Datum: the piston's underside, Z towards the rod. It runs in a 10 mm air cylinder at up to 8 bar and drives a gripper's linkage.

It carries:
- a nitrile O-ring, 7.2 x 1.5;
- a split acetal ring, 9.85 mm outside, 8.25 mm inside, 1.4 mm wide, which takes side loads;
- a rubbery stop on its upper face at Z 7.4, 8 mm across, with a 0.6 mm thick lip of 4.6 mm bore that widens to 5.3 mm above;
- a 5 x 1 mm magnet, read by a sensor below.

The steel rod's shoulder, 3.4 mm across, seats at Z 8.3. Its M2.5 stud is 4.8 mm long, and the first 1 mm next to the shoulder has no full thread. The rod is already in place and cannot turn, so the piston must be screwed on from below. No air may pass from one side to the other. 8,000 a year.

All its working features are round and on one axis, so the piston is turned from 6061-T6, which also keeps the moving mass low.

The body is 9.7 mm in diameter, so the acetal ring touches the bore before the metal does. The O-ring's groove has a 7.5 mm floor, which squeezes the 1.5 mm cord to 1.25 mm in the bore. The acetal ring sits above it in a groove 1.5 mm wide.

A 4.6 mm hub with a 5.2 mm bead holds the stop by its lip, and its top at Z 8.3 is the rod's seat. A 2.8 mm entry, 1.05 mm deep, clears the stud's unfinished thread.

The tapped hole is blind, so no air leaks along it. Only about 0.45 mm of metal remains above the magnet's pocket, so the 2.05 mm core hole must be finished with a flat-bottomed tool: the point of an ordinary 118 degree drill is 0.62 mm long and would break through. The pocket is 1.65 mm deep, which puts the magnet above the 0.6 mm deep screwdriver slot used to tighten the piston.

The part in build123d (millimetres):

```python
"""Piston."""

from math import radians, tan
from build123d import *

EDGE = 0.2  # edge break
LEAD = 0.3  # lead-in of bores, spigots and shaft ends
GUIDE_PLAY = 0.15  # of the moulded rod bush and guide ring, before anodising; with more, the piston's lands would touch the bore
M2_5 = (2.5, 0.45)
LEVER = 3.5  # from a pivot to the path of its drive pin
SWING = 90
STROKE = round(2 * LEVER * tan(radians(SWING / 2)), 3)
OVERTRAVEL = 0.3  # past parallel: outlasts backlash and tolerances, so that parallel fingers still squeeze
SEAT_EDGE = 0.1
DRILL_POINT = 118
RING_Z = 1.4
BORE_D = 10
BUSH_Z = 23.6
BUFFER_T = 1.6
BUFFER_LIP = 0.6
BUFFER_HUB_D, BEAD_D, BUFFER_HUB_H = 4.6, 5.2, 0.9
BUFFER_SET = 0.1
RING_T = 1
PLUG_Z = RING_Z + RING_T
PLUG_L = 3.4
PISTON_Z = PLUG_Z + PLUG_L + BUFFER_T + OVERTRAVEL
PISTON_D, PISTON_L = 9.7, BUSH_Z - STROKE + BUFFER_SET - BUFFER_T - PISTON_Z
PISTON_GROOVE_D, PISTON_GROOVE_W, PISTON_GROOVE_Z = 7.5, 2, 2.7
GUIDE_RING_D = BORE_D - GUIDE_PLAY
GUIDE_RING_WALL = 0.8
GUIDE_GROOVE_D, GUIDE_GROOVE_W, GUIDE_GROOVE_Z = GUIDE_RING_D - 2 * GUIDE_RING_WALL, 1.5, 5.3
STUD_L, STUD_RUN_OUT = 4.8, 1  # the rod's M2.5 stud, which has no relief groove
PISTON_TAP, PISTON_CORE, PISTON_ENTRY_D, PISTON_ENTRY_L = STUD_L + 0.7, STUD_L + 1.4, 2.8, STUD_RUN_OUT + 0.05
PISTON_TOP = PISTON_L + BUFFER_HUB_H
DRIVER_SLOT_W, DRIVER_SLOT_DEPTH = 1.2, 0.6
MAGNET_POCKET_D = 5.1
MAGNET_POCKET_DEPTH = 1.65
UP = (Align.CENTER, Align.CENTER, Align.MIN)


def drilled(d, depth):
    """A blind hole down from z = 0, with the drill's point."""
    with BuildPart(mode=Mode.PRIVATE) as hole:
        with BuildSketch(Plane.XZ):
            Polygon((0, 0), (0, -depth - d / 2 / tan(radians(DRILL_POINT / 2))), (d / 2, -depth), (d / 2, 0), align=None)
        revolve(axis=Axis.Z)
    return hole.part


def annulus(outer, inner, thickness):
    with BuildPart(mode=Mode.PRIVATE) as ring:
        Cylinder(outer / 2, thickness, align=UP)
        Hole(inner / 2)
    return ring.part


def circles(part, d, z):
    """The round edges of that diameter about the Z axis at height z."""
    return [e for e in part.edges().filter_by(GeomType.CIRCLE) if abs(2 * e.radius - d) < 1e-3 and (e.arc_center - Vector(0, 0, z)).length < 1e-3]


def buffer_hub():
    """The beaded hub that holds a buffer, up from z = 0."""
    with BuildPart(mode=Mode.PRIVATE) as hub:
        Cylinder(BUFFER_HUB_D / 2, BUFFER_LIP, align=UP)
        with Locations((0, 0, BUFFER_LIP)):
            Cylinder(BEAD_D / 2, BUFFER_HUB_H - BUFFER_LIP, align=UP)
        chamfer(circles(hub, BEAD_D, BUFFER_HUB_H), SEAT_EDGE)
    return hub.part


with BuildPart() as piston:
    Cylinder(PISTON_D / 2, PISTON_L, align=UP)
    chamfer(circles(piston, PISTON_D, 0), LEAD)
    chamfer(circles(piston, PISTON_D, PISTON_L), EDGE)
    for d, width, z in ((PISTON_GROOVE_D, PISTON_GROOVE_W, PISTON_GROOVE_Z), (GUIDE_GROOVE_D, GUIDE_GROOVE_W, GUIDE_GROOVE_Z)):
        with Locations((0, 0, z)):
            add(annulus(BORE_D, d, width), mode=Mode.SUBTRACT)
    with Locations((0, 0, PISTON_L)):
        add(buffer_hub())
    # The thread is blind, so no air passes through the piston
    with Locations((0, 0, PISTON_TOP)):
        add(drilled(PISTON_ENTRY_D, PISTON_ENTRY_L), mode=Mode.SUBTRACT)
        CounterBoreHole((M2_5[0] - M2_5[1]) / 2, M2_5[0] / 2, PISTON_TAP, PISTON_CORE)
    # The magnet lies deeper than the screwdriver slot
    Cylinder(MAGNET_POCKET_D / 2, MAGNET_POCKET_DEPTH, align=UP, mode=Mode.SUBTRACT)
    Box(BORE_D, DRIVER_SLOT_W, DRIVER_SLOT_DEPTH, align=UP, mode=Mode.SUBTRACT)

result = piston.part
```
